When a robot's shoulder is set to zero, a fitter lines up two marks by eye. One line is on the moving arm; this part carries the fixed one.

1. It lies on a machined block, 50 × 18 mm, whose top is 108 mm above the shoulder axis.
2. The block has two M3 threads, 28 mm apart, evenly either side of the zero position.
3. The arm's line is upright and passes just behind and above the block. The fixed line must point at it, across the block.
4. The fitter should be able to read the zero to about 0.2°.
5. The mark must stay readable for years in oil mist, and when the robot is repainted the part must come off.

No load acts on it. 1,500 a year.

A flat strip does this job. It is laser cut from 1.9 mm DC01 sheet, with the line cut into its face by the same laser, and zinc plated against rust.

The strip is 42 × 12 mm, so it stays inside the 50 × 18 mm block on all sides. Two 3.4 mm holes, 28 mm apart, take the M3 screws and leave the middle free for the line. They also give about 0.2 mm of play each way for adjustment.

The line runs across the middle, 10 mm long, 0.3 mm wide and 0.3 mm deep, deep enough to be felt and wiped clean. At 110 mm from the axis, 0.3 mm is 0.3 / 110 = 0.0027 rad, or 0.16°, which is within the 0.2° asked for.

The part in OpenSCAD (millimetres):

```openscad
// Zero bar. The origin is the middle of its underside, which lies on the block's top, 108 above the shoulder axis; the line is in the upper face, along y.

$fn = 96;

CLEAR_3 = 3.4;  // ISO 273
ZERO_PITCH = 14;  // from the middle to each screw
SHEET = 1.9;
ZERO_BAR = [42, 12];
ZERO_BAR_RADIUS = 2;
ZERO_BAR_TICK = 5;  // from the middle to each end of the line
TICK = 0.3;  // width and depth of the line
eps = 0.01;

module zero_bar_blank() {
    difference() {
        offset(r = ZERO_BAR_RADIUS)
            offset(delta = -ZERO_BAR_RADIUS)
                square(ZERO_BAR, center = true);
        for (x = [-ZERO_PITCH, ZERO_PITCH])
            translate([x, 0])
                circle(d = CLEAR_3);
    }
}

difference() {
    linear_extrude(SHEET)
        zero_bar_blank();
    translate([0, 0, SHEET - TICK])
        linear_extrude(TICK + eps)
            square([TICK, 2 * ZERO_BAR_TICK], center = true);
}
```
